- One half of a pool cleaner's collecting bag. It must let water out, keep leaves and grit in, and not spill them back when the pump stops.
- Datum: the suction tube's axis and the floor, in mm.
- Other half: a mirror image, joined to this one in an upright plane through the axis.
- Cuff on the tube: Ø57.4 outside, top edge at z 262. The bag overlaps its top 6.
- The tube ends at z 269, with debris up to 30 coming out.
- Rear edge: must open for emptying. Closure tapes 13 wide, 1 thick on each half, run from z 290 to 602.
- Height: below 700 when the flow raises it.
- Feed hose: Ø19, rises from z 341 on this half's side, its axis 61 behind the tube's and 35 off the middle plane.
- Contents: 0.5 kg of wet leaves in the whole bag.
- Load: 20 N upward on this half, when lifted by the bag.
- Sun and chlorine; 30,000 a year.

Dirt has to end up somewhere it cannot fall from, so the panel shapes two chambers. At the front a duct, up to 80 mm wide and 27 mm deep in this half, carries on from the tube. Behind it lies a pocket up to 133 mm wide and 50 mm deep. Between them a flat strip meets the other half and is stitched to it up to about z 520. Above that the halves part, and the flow turns over the seam into the pocket. The strip stands up to 20 mm off the middle plane there, or 40 mm with both halves, so debris of 30 passes.

I use polyester mesh, 0.5 mm thick, stretched over a form, heat-set there and trimmed at the seam. A flat-cut panel would need darts to make these hollows.

The neck is a half round that laps the cuff by 6 mm. The rear edge stands 1 mm off the middle plane to make room for the tape. Above the tape it comes in to the plane and is sewn shut. The top closes at z 666, with 10 mm more for the seam.

The half kilogram of leaves sets the pocket's size. Taking packed wet leaves at 0.5 kg a litre, it needs 1 litre below the divider's top. A pocket 54 mm wide and 22 mm deep, stitched up to z 460, would hold about 0.1 litre, or 0.05 kg, and miss the need by 0.45 kg.

So from z 460 to 520 the pocket is 130 to 133 mm wide and 48 to 50 mm deep in each half. The section is about two thirds of width times depth, or 8,600 mm² with both halves, which gives 0.52 litre. The taper below, with 4,130 mm² at z 395, adds 0.54. That makes 1.06 litres, or 0.53 kg of leaves. The top seam ends at z 676, still below 700. Beside the feed hose this half curves in, and clears it by 3 mm.

The rear edge leans back from 54 mm behind the axis at z 290 to 203 mm at z 520, and is upright above. Where it leans most the hem widens to 22 mm, so that a tape 13 wide fits on it. I ask the tapes' designer to cut both tapes to this curve, about 370 mm long, and the other half's designer to mirror the new shape.

The part in build123d (millimetres):

```python
"""Left bag panel. x runs back from the tube's axis, y up from the floor (the brief's z), and z out from the middle plane."""

import functools
import math
from itertools import accumulate
from build123d import *

TUBE_D = 52
TUBE_TOP = 269
CUFF_Z = 211
CUFF_H = 51
CUFF_T = 3
BAG_LAP = 6
TOP_SEAM = 10
CLOTH = 0.5
HEM_T = 1
CUFF_R, CUFF_TOP = TUBE_D / 2 - 0.3, CUFF_Z + CUFF_H  # the cuff is drawn tight on the tube
NECK_R = CUFF_R + CUFF_T
BAG_ROWS = [
    *[(z, -33, -NECK_R, NECK_R, 31, 33, 35, NECK_R, 0, 0, 0, 1) for z in (CUFF_TOP - BAG_LAP, TUBE_TOP)],
    (290, -36, -31, 37, 41, 45, 54, 28, 0, 0.5, 0.5, 0.85),
    (306, -40, -34, 40, 46, 52, 66, 27, 0, 2, HEM_T, 0.75),
    (352, -46, -38, 42, 52, 94, 114, 27, 0, 18, HEM_T, 0.65),
    (395, -47, -39, 41, 54, 140, 162, 27, 0, 36, HEM_T, 0.6),
    (460, -45, -36, 41, 56, 186, 201, 27, 0, 48, HEM_T, 0.6),
    (520, -45, -36, 41, 56, 189, 203, 27, 0, 50, HEM_T, 0.6),  # top of the stitching; below it the pocket holds 1 litre with both halves
    (548, -43, -33, 41, 57, 189, 203, 27, 2, 46, HEM_T, 0.6),
    (580, -41, -25, 45, 57, 189, 203, 26, 18, 36, HEM_T, 0.6),  # shallow enough to clear the feed hose
    (610, -40, -15, 50, 60, 189, 203, 23, 20, 30, HEM_T, 0.6),
    (638, -39, 0, 56, 66, 189, 203, 15, 17, 20, 0, 0.6),  # above the tapes the rear edge is sewn shut
    (654, -38, 12, 62, 72, 189, 203, 7, 8, 8, 0, 0.6),
    (666, -38, 24, 68, 78, 189, 203, 0, 0, 0, 0, 0.6),
]


def evenly(levels, count):
    """Levels at even steps, on curves that pass through the given ones and never overshoot them."""
    steps = [math.hypot(b[0] - a[0], 0.6 * max(abs(v - u) for u, v in zip(a[1:7], b[1:7]))) for a, b in zip(levels, levels[1:])]
    rates = [[(v - u) / h for u, v in zip(a, b)] for a, b, h in zip(levels, levels[1:], steps)]
    slopes = [rates[0], *([2 * p * q / (p + q) if p * q > 0 else 0 for p, q in zip(a, b)] for a, b in zip(rates, rates[1:])), rates[-1]]
    starts, out = [0, *accumulate(steps)], []
    for i in range(count):
        s = starts[-1] * i / (count - 1)
        k = max(n for n in range(len(steps)) if starts[n] <= s)
        t, h = (s - starts[k]) / steps[k], steps[k]
        out.append([(1 + 2 * t) * (1 - t) ** 2 * a + t * (1 - t) ** 2 * h * p + t * t * (3 - 2 * t) * b + t * t * (t - 1) * h * q
                    for a, b, p, q in zip(levels[k], levels[k + 1], slopes[k], slopes[k + 1])])
    return out


def bag_profile(row, skin):
    """The edges across a bag panel at that row, from the front edge to the rear: those of its inside, or with skin those of its outside."""
    z, front, duct_from, duct_to, pocket_from, pocket_to, rear, duct, divider, pocket, hem, fullness = row
    point = lambda x, out: Vector(x, z, out + skin)

    def bulge(start, end, crest, full):
        (x0, low0), (x1, low1), wider = start, end, skin * full / 2
        middle, half = (x0 + x1) / 2, (x1 - x0) / 2 + wider
        flank = lambda low, way: [point(middle + way * half, low), point(middle + way * half * (0.6 + 0.4 * full), low + 0.552 * full * (crest - low)),
                                  point(middle + way * half * 0.552 * (0.6 + 0.4 * full), crest), point(middle, crest)]
        return [Edge.make_bezier(*flank(low0, -1)), Edge.make_bezier(*flank(low1, 1)[::-1])]

    ahead, behind = bulge((duct_from, 0), (duct_to, divider), duct, fullness), bulge((pocket_from, divider), (pocket_to, hem), pocket, 0.6)
    return [Edge.make_line(point(front, 0), ahead[0] @ 0), *ahead, Edge.make_line(ahead[1] @ 1, behind[0] @ 0), *behind, Edge.make_line(behind[1] @ 1, point(rear, hem))]


def bag_rows():
    return evenly(BAG_ROWS, 56)


@functools.cache
def make_left_bag_panel():
    section = lambda inner, outer: Face(Wire([*inner, Edge.make_line(inner[-1] @ 1, outer[-1] @ 1), *outer, Edge.make_line(outer[0] @ 0, inner[0] @ 0)]))
    with BuildPart() as panel:
        loft([section(bag_profile(row, 0), bag_profile(row, CLOTH)) for row in bag_rows()])
        extrude(panel.faces().sort_by(Axis.Y)[-1], TOP_SEAM)
    return panel.part


result = make_left_bag_panel()
```
